A 13 kg lamp tower stands on a robot's deck plate, but a plastic shell lies between them and must carry none of it. Five supports on a 252 mm circle bridge the gap. Datum: the deck plate's top. The shell's underside is at 40 mm; it is 3 mm thick and has 20 mm holes. A foam gasket above it, squeezed to 4 mm, has 16.5 mm holes with 30 mm collars round them. The tower's plate rests at 47 mm. M8 screws come up from below, entering by up to 18 mm, and M8 studs enter from above by up to 20 mm. A push on the tower adds about 280 N, up or down, to the worst support. A sixth, identical piece holds a rubber buffer elsewhere. That makes 240 a year.

The support has to pass the shell and also back it, or the squeezed gasket would press the thin plastic down. So it is stepped. A 30 mm body rises to 40 mm and meets the shell's underside, right below the gasket's collars. A 16 mm neck goes on through shell and gasket to 47 mm, with 2 mm of room round it in the shell.

I turn it from 30 mm bar of aluminium 6061, so the outside of the body needs no cutting. A 6.8 mm bore runs right through and is tapped M8 from both ends, 21 mm deep, which takes the longest screw and stud without their meeting.

The neck keeps about 150 mm² round its thread, so 280 N makes 2 MPa. What matters is equal length: a difference of 0.1 mm between supports shows as about half a millimetre at the tower's top.

CAD program (build123d, mm):

```python
"""Plate spacer."""

from build123d import *

DECK_Z = 375
WALL = 3
LAND_H = 3
GASKET_FITTED = 4
FLOOR_Z = 40
FLOOR_T = 3
FLOOR_TOP = FLOOR_Z + FLOOR_T
BAR = 30
BAR_CORE = 6.8
POST_LENGTH = 227
RAIL_TOP = FLOOR_TOP + BAR
POST_TOP = RAIL_TOP + POST_LENGTH
PLATE_Z, PLATE_T = POST_TOP + BAR, 5
PLATE_TOP = PLATE_Z + PLATE_T
STAR_Z = DECK_Z + LAND_H + GASKET_FITTED
SPACER_D = 30
SPACER_NECK = 16
SPACER_TAP = 21
SPACER_L, SPACER_SHOULDER = STAR_Z - PLATE_TOP, DECK_Z + LAND_H - WALL - PLATE_TOP
FLIP = Rot(180, 0, 0)


def rounded(corners):
    """A polygon from (x, y) or (x, y, radius)."""
    if sum(a[0] * b[1] - b[0] * a[1] for a, b in zip(corners, corners[1:] + corners[:1])) < 0:
        corners = corners[::-1]
    with BuildSketch() as outline:
        Polygon(*[c[:2] for c in corners], align=None)
        for x, y, *radius in corners:
            if radius and radius[0]:
                fillet(outline.vertices().sort_by_distance((x, y, 0))[0], radius[0])
    return outline.sketch


def turned(profile):
    """A solid of revolution about z from (r, z) or (r, z, radius)."""
    with BuildPart() as body:
        revolve(Plane.XZ * rounded(profile), Axis.Z)
    return body.part


body, neck = SPACER_D / 2, SPACER_NECK / 2
with BuildPart() as spacer:
    add(turned([(BAR_CORE / 2, 0), (body, 0), (body, SPACER_SHOULDER), (neck, SPACER_SHOULDER), (neck, SPACER_L - 1), (neck - 1, SPACER_L), (BAR_CORE / 2, SPACER_L)]))
    with Locations(Pos(0, 0, SPACER_L), FLIP):
        Hole(4, SPACER_TAP)

result = spacer.part
```
